Wearers lock this artificial knee straight with a thumb, from either side. One such lever sits on each end of the lock's cross shaft.

- Shaft end: 8 mm diameter with two flats 6 mm apart. With the lock open, the flats lie 22° off the knee's fore-and-aft line, sloping down to the front. An M4 button screw with a 7.6 mm head closes the end.
- Thumb knob: 2.5 mm shank, 20 mm behind the shaft and 2.5 mm above it with the lock open. Locking swings it up by 22°.
- A round cheek of 31 mm radius stands out beside the lever. Its centre is 15 mm behind the shaft and 34.5 mm below.
- Room along the shaft, under the screw head: 2.2 mm.
- Rain, shower water and sweat.
- 3,000 a year, left and right together.

A thumb's load is small, so the lever is a flat plate, laser-cut from 2 mm stainless 316. That fits the 2.2 mm of room and bears sweat. Tumbling takes off the burr, and the plate is blackened. Being flat, the same piece serves both sides when turned to suit.

The hole is 8.2 mm with flats 6.2 mm apart, set at the shaft's 22°, so the lever turns with the shaft. Round it the plate is 11 mm across, wider than the screw head that holds it. Straight edges run from there to a 5.6 mm round end, where the knob is pressed into a 2.5 mm hole.

The lower edge is the tight place. With the lock open it passes 31.7 mm from the cheek's centre and clears the cheek by 0.7 mm.

The part in OpenSCAD (millimetres):

```openscad
// Lock lever.

$fn = 96;

LOCK_D = 8;
LOCK_FLAT = 3;
LOCK_SWING = 22;
HOOK_ANGLE = -44;
HOOK_HUB = 5.5;
LEVER_TIP = [-20, 2.5];
LEVER_T = 2;
LEVER_END = 2.8;
KNOB_D = 2.5;

module lever_outline() {
    hull() {
        circle(r = HOOK_HUB);
        translate(LEVER_TIP) circle(r = LEVER_END);
    }
}

module lock_hole() {
    intersection() {
        circle(r = LOCK_D / 2 + 0.1);
        rotate(HOOK_ANGLE + LOCK_SWING)
            square([2 * LOCK_D, 2 * LOCK_FLAT + 0.2], center = true);
    }
}

module lever() {
    linear_extrude(height = LEVER_T)
        difference() {
            lever_outline();
            translate(LEVER_TIP) circle(d = KNOB_D);
            lock_hole();
        }
}

lever();
```
